- Ceiling of one half of a walk-through air shower, with room for wiring above. It lies between side cabinets 1640 apart and is 1000 deep. The other half has the same part, turned half round.
- Datum: middle of the ceiling's face; door at y -500; mm.
- Door frame: six M6 bolts from above, x ±215, ±450, ±700, y -450. The frame shifts slightly while it is squared. The lock pulls it with 360 N.
- Other half, at y +500: two M6 bolts at x ±600, a 40 cable grommet at x 0, all 35 up.
- Two light covers, 160 x 620, at x ±405, y 0. Each has four ST4.2 tapping screws, at ±71 in x and ±200 in y from its middle.
- Door leads: 8 mm grommets at (±100, -487.5) and (87, -432).
- Separate ribs close both ends, and two more stand across the ceiling at x ±200.
- Lid: on 12 wide tape, 68.8 up, centred 14 from the edge. Three ST4.2 tapping screws go through the tape into each lip, at x 0 and ±650.
- Passes a 914 x 2134 doorway. Wiped with isopropanol. 200 a year.

A ceiling that is wiped should have no seams, so one sheet forms the ceiling, the front and back walls and the lips for the lid. Unfolded it is about 1170 wide and comes from a 1250 sheet. The ends stay open for the ribs. At 69 thick it passes the doorway on edge.

The lips are 24 wide. The lid's tape reaches 20 from the edge, so it lies wholly on metal.

The frame's bolt holes are 9 for M6, which leaves 1.5 each way while the frame is squared. Even if one bolt took the lock's whole pull, 360 / (6 x 1.52) = 39 MPa would bear on the sheet.

The joint's holes lie symmetrically about the middle, so two equal pans meet hole to hole. Each light opening is 128 x 596, and its cover laps it by 12 or more, of which the broken edge takes 0.3.

I use galvanised sheet, 1.52 thick, laser-cut and folded, with white powder coat. The outer edges at the open ends are broken by 0.3 for the fitters' hands. Hands also reach past the free edges of the lips and the edges of the light openings, to the frame's bolts, the leads and the lights, and the laser leaves these edges sharp. So they are broken by 0.3 too, on both faces, before the pan is coated.

The model, in build123d:

```python
"""Roof pan."""

from build123d import *

LIGHT = 1.21
SHEET = 1.52
CLEAR = {3: 3.4, 4: 4.5, 5: 5.5, 6: 6.6, 8: 9, 10: 11}
TAPPING_PILOT = 3.3
CORNER_R = 4  # of plates and openings
EDGE_BREAK = 0.3  # of cut edges that a hand meets
WIDTH, DEPTH, HEIGHT = 2400, 2000, 2080
MODULE = DEPTH / 2
CABINET = 380
PASSAGE = WIDTH - 2 * CABINET
CEILING = 2010
LONG_R = 3  # inside radius of the long folds
CABLE_HOLE = 40
ROOF_BOLT_Z = 2045
ROOF_H = HEIGHT - LIGHT - CEILING
ROOF_LIP = 24
ROOF_JOINT_XS = (-600, 600)
LID_PITCH = 650
LID_INSET = 14
LID_SCREWS = [(x, s * (MODULE / 2 - LID_INSET)) for x in (-LID_PITCH, 0, LID_PITCH) for s in (-1, 1)] + [(s * (PASSAGE / 2 - LID_INSET), 0) for s in (-1, 1)]
LAMP_X = 405
LAMP_OPENING = (128, 596)
LEAD_HOLE = 8
LAMP_SCREWS = [(s * 71, y) for s in (-1, 1) for y in (-200, 200)]
FRAME_PROUD = 10
FRAME_DEPTH = 60
PROFILE_WALL = 2
BAR_T = 15.875
BAR_Y = FRAME_DEPTH - PROFILE_WALL - BAR_T / 2
HEAD_FIXINGS, HEAD_BOLT_HOLE = (-700, -450, -215, 215, 450, 700), 9  # the inner two stand by the roof ribs
LEAF_T = 45
LEAF_IN = LEAF_T - FRAME_PROUD
LEAF_Y = LEAF_IN - LEAF_T / 2
REED_X = 100
MAGNET_X = 172
MAGNET_LEAD = -85
SPACER_T = 15.875
MAGNET_BOLT_Y = FRAME_DEPTH + SPACER_T / 2


def at_y(y):
    """Sketch plane with axes x, z; it faces -y."""
    return Plane.XZ.offset(-y)


def at_z(z):
    """Sketch plane with axes x, y."""
    return Plane.XY.offset(z)


def folded(points, t, radii=None):
    """Section of a folded sheet. The points lie on one face with the metal to their left; inside radii are t unless given."""
    near = [Vector(p) for p in points]
    normals = [Vector(a.Y - b.Y, b.X - a.X).normalized() for a, b in zip(near, near[1:])]
    corners = list(zip(normals, normals[1:]))
    far = [near[0] + normals[0] * t, *(p + (a + b) * (t / (1 + a.dot(b))) for p, (a, b) in zip(near[1:], corners)), near[-1] + normals[-1] * t]
    bends = [(r, a.cross(b).Z > 0) for r, (a, b) in zip(radii or [t] * len(corners), corners)]
    with BuildSketch() as section:
        with BuildLine():
            FilletPolyline(*near, radius=[r + t * left for r, left in bends])
            FilletPolyline(*far, radius=[r + t * (not left) for r, left in bends])
            Line(near[0], far[0])
            Line(near[-1], far[-1])
        make_face()
    face = section.face()
    return face if face.normal_at().Z > 0 else -face


def prism(plane, section, amount, both=False, mode=Mode.ADD):
    """Extrudes a section from a plane into the part being built."""
    extrude(plane * section, amount=amount, dir=plane.z_dir, both=both, mode=mode)


def holes(plane, points, d, reach=4):
    """Round holes that run so far to each side of a plane."""
    with BuildSketch(plane) as sketch:
        with Locations(*points):
            Circle(d / 2)
    extrude(sketch.sketch, amount=reach, both=True, mode=Mode.SUBTRACT)


def door_leads():
    """Where the leads of the two reed contacts and the magnet rise through the ceiling."""
    return [(-REED_X, LEAF_Y), (REED_X, LEAF_Y), (MAGNET_X + MAGNET_LEAD, MAGNET_BOLT_Y)]


def roof_blank():
    half = MODULE / 2
    with BuildPart() as roof:
        prism(Plane.YZ, folded([(ROOF_LIP - half, ROOF_H), (-half, ROOF_H), (-half, 0), (half, 0), (half, ROOF_H), (half - ROOF_LIP, ROOF_H)], SHEET, [LONG_R] * 4), PASSAGE / 2, both=True)
        with BuildSketch():
            with GridLocations(2 * LAMP_X, 0, 2, 1):
                RectangleRounded(*LAMP_OPENING, CORNER_R)
        extrude(amount=SHEET, mode=Mode.SUBTRACT)
        holes(Plane.XY, [(s * LAMP_X + x, y) for s in (-1, 1) for x, y in LAMP_SCREWS], TAPPING_PILOT)
        holes(Plane.XY, [(x, BAR_Y - half) for x in HEAD_FIXINGS], HEAD_BOLT_HOLE)
        holes(Plane.XY, [(x, y - half) for x, y in door_leads()], LEAD_HOLE)
        holes(at_z(ROOF_H), LID_SCREWS[:-2], TAPPING_PILOT)
        holes(at_y(half), [(x, ROOF_BOLT_Z - CEILING) for x in ROOF_JOINT_XS], CLEAR[6])
        holes(at_y(half), [(0, ROOF_BOLT_Z - CEILING)], CABLE_HOLE)
    return roof.part


with BuildPart() as roof:
    add(roof_blank())
    reach = MODULE / 2 - ROOF_LIP + 1  # just past the free edges of the lips
    ends = roof.faces().sort_by(Axis.Z)[0].outer_wire().edges().filter_by(Axis.Y)  # the break runs on round the outside of both ends
    inner = roof.edges().filter_by(Axis.X).filter_by_position(Axis.Y, -reach, reach)  # free edges of the lips, and short sides of the light openings, from which it runs on all round
    chamfer([*ends, *inner], EDGE_BREAK)

result = roof.part
```
